- Ends a pool hose and locks it by hand on a cleaner's adaptor.
- Datum: the adaptor's end face; positive toward the hose.
- Adaptor: 40.8 mm across up to -7, then a 1 degree cone to the end. Two opposite round lugs, 5 mm thick, 44.4 mm over their tips, at -11.5. Two low ribs, 42.2 mm across, from -21.5 to -15.5, stand 40 degrees clockwise from the lugs, seen from the hose.
- Hose: HDPE, corrugated, 32 mm bore, 39.2 over the ribs, cut end at +3. It is never taken off again.
- A clip rides on the hose from +24 onward.
- Pull 100 N along the axis; suction 0.39 bar, no air or water leak.
- Must not untwist in use. Sun, chlorine.
- One per cleaner, 40,000 in all each year.

The hose is HDPE, so a cuff of the same plastic can be welded to it. The socket takes 15 mm of hose and ends at +18, clear of the clip.

The lugs enter by two grooves and turn 40 degrees into slots 5.5 mm wide. Each lug bears on 5 x 1.56 mm of wall, taken over its projected width: 50 N / 7.8 mm² = 6.4 MPa. A round lug first touches the straight slot on a line, so the HDPE will bed in there, and the pull has to be tested. A groove cut open at the mouth would split the ring there, so a bridge about 2 mm thick crosses each one.

The adaptor's ribs stand about 0.4 mm proud of the cuff's bore. They spring the mouth oval during the twist and drop into the entry grooves at its end, which keeps the lock from working loose.

The seal lies beyond the slots, where the bore grips the adaptor's cone with 0.03 mm of interference on the radius. Alone, that wouldn't keep every cuff tight: mouldings of this size scatter by 0.1 mm or more on the radius. The cone would need 0.1 / tan 1° = 5.7 mm of travel to make that up, and the slots give 0.25 mm either way. So a 40 x 1.5 mm EPDM O-ring, greased with silicone, seals the joint. It lies in a groove in the cuff's bore at -4, 2.1 mm wide, whose floor is 1.15 mm from the adaptor's cone. In a cuff 0.1 mm too wide on the radius, with the adaptor against one side, the ring is still squeezed on the other by 1.5 - 1.15 - 0.1 - 0.07 = 0.18 mm. The model shows only the cuff, without the ring. A round bead outside, 49.4 mm across, gives the hand a hold and backs the ring's groove with at least 1.9 mm of wall.

The mould's halves form the slots and a core the grooves. Once the halves are open, the cuff is stripped off the rib that forms the ring's groove, and stretches by 0.9 / 20.6 = 4.4%. Warm HDPE can usually take that, but trial shots have to show it; failing that, the mould needs a collapsible core.

CAD program (CadQuery, mm):

```python
"""Hose cuff. Z runs along its axis toward the hose; the datum, the adaptor's end face, lies at Z = 413."""

import math
import cadquery as cq

DRAFT = 0.6
PLAY = 0.25
NIP = 0.03
TAPER_ANGLE = 1
ADAPTOR_END_S = 413
ADAPTOR_R = 20.4
LAND_S = 406
LUG_S = 401.5
LUG_D = 5
LUG_R = 22.2
LUG_ANGLE = 17
TWIST = 40
CUFF_S, CUFF_R, BEAD_S, BEAD_R, CUFF_END_S, HOSE_S = 391, 22.6, 417, 24.7, 431, 416
HOSE_BORE_R = 16
CUFF_SEAL_S, GLAND_W, GLAND_DEPTH = 409, 2.1, 1.15  # for an O-ring of 40 x 1.5
HOSE_R = 19.6


def polar(r, degrees):
    return r * math.cos(math.radians(degrees)), r * math.sin(math.radians(degrees))


def tan(degrees):
    return math.tan(math.radians(degrees))


def land_r(s):
    """The adaptor's nose is a slim cone, on which the cuff's O-ring seals above the slots"""
    return ADAPTOR_R - (s - LAND_S) * tan(TAPER_ANGLE)


# The O-ring's groove; its flank toward the mouth slopes at 45 degrees, so that the cuff can be stripped off the core
GLAND_R, GLAND_LOW, GLAND_HIGH = land_r(CUFF_SEAL_S) + GLAND_DEPTH, CUFF_SEAL_S - GLAND_W / 2, CUFF_SEAL_S + GLAND_W / 2
CUFF_BORE = [(HOSE_R + 0.5, CUFF_END_S), (HOSE_R + 0.1, CUFF_END_S - 1), (HOSE_R, HOSE_S), (HOSE_BORE_R, HOSE_S), (HOSE_BORE_R + 0.1, ADAPTOR_END_S + 0.3),
             *[(land_r(s) - NIP, s) for s in (ADAPTOR_END_S + 0.3, GLAND_HIGH)], (GLAND_R, GLAND_HIGH), (GLAND_R, GLAND_LOW),
             (ADAPTOR_R + 0.2, GLAND_LOW - (GLAND_R - ADAPTOR_R - 0.2)), (ADAPTOR_R + 0.2, LAND_S - 1), (ADAPTOR_R + 0.35, CUFF_S + 1), (ADAPTOR_R + 0.8, CUFF_S)]


def cuff_entries():
    """The two grooves in which the lugs pass from the cuff's mouth to its slots."""
    section = cq.Sketch().rect(2 * LUG_R + 1.1, LUG_D + 1).vertices().fillet(0.6)
    return (
        cq.Workplane("XY", origin=(0, 0, CUFF_S - 1))
        .placeSketch(section)
        .extrude(LUG_S - CUFF_S + 1, taper=DRAFT)
        .rotate((0, 0, 0), (0, 0, 1), LUG_ANGLE - TWIST)
    )


lug_y, entry_y = (polar(LUG_R - 0.7, angle)[1] for angle in (LUG_ANGLE, LUG_ANGLE - TWIST))

# The bead starts just above the slots, to back the O-ring's groove
cuff = (
    cq.Workplane("XZ")
    .moveTo(0, CUFF_S)
    .lineTo(CUFF_R, CUFF_S)
    .lineTo(CUFF_R, BEAD_S - 12)
    .threePointArc((BEAD_R - 0.5, BEAD_S - 5), (BEAD_R, BEAD_S + 1))
    .threePointArc((BEAD_R - 0.3, BEAD_S + 4), (BEAD_R - 1.2, BEAD_S + 6.5))
    .lineTo(CUFF_R + 0.4, CUFF_END_S - 0.8)
    .lineTo(CUFF_R - 0.3, CUFF_END_S)
    .lineTo(0, CUFF_END_S)
    .close()
    .revolve(360, (0, 0, 0), (0, 1, 0))
)

# A bridge over each entry keeps the mouth a closed ring
bridges = (
    cq.Workplane("XY", origin=(0, 0, CUFF_S))
    .polarArray(CUFF_R - 6.7, LUG_ANGLE - TWIST, 360, 2)
    .circle(9)
    .extrude(LUG_S - LUG_D / 2 - CUFF_S - 0.8)
)
bore = (
    cq.Workplane("XZ")
    .polyline([(0, CUFF_S), (0, CUFF_END_S)] + CUFF_BORE)
    .close()
    .revolve(360, (0, 0, 0), (0, 1, 0))
)
cuff = cuff.union(bridges).cut(bore).cut(cuff_entries())

slot = (
    cq.Workplane("YZ", origin=(BEAD_R, 0, 0))
    .center((lug_y + entry_y) / 2, LUG_S)
    .slot2D(lug_y - entry_y + 0.8 + LUG_D + 2 * PLAY, LUG_D + 2 * PLAY)
    .extrude(-9)
)
cuff = cuff.cut(slot).cut(slot.rotate((0, 0, 0), (0, 0, 1), 180))

result = cuff
```
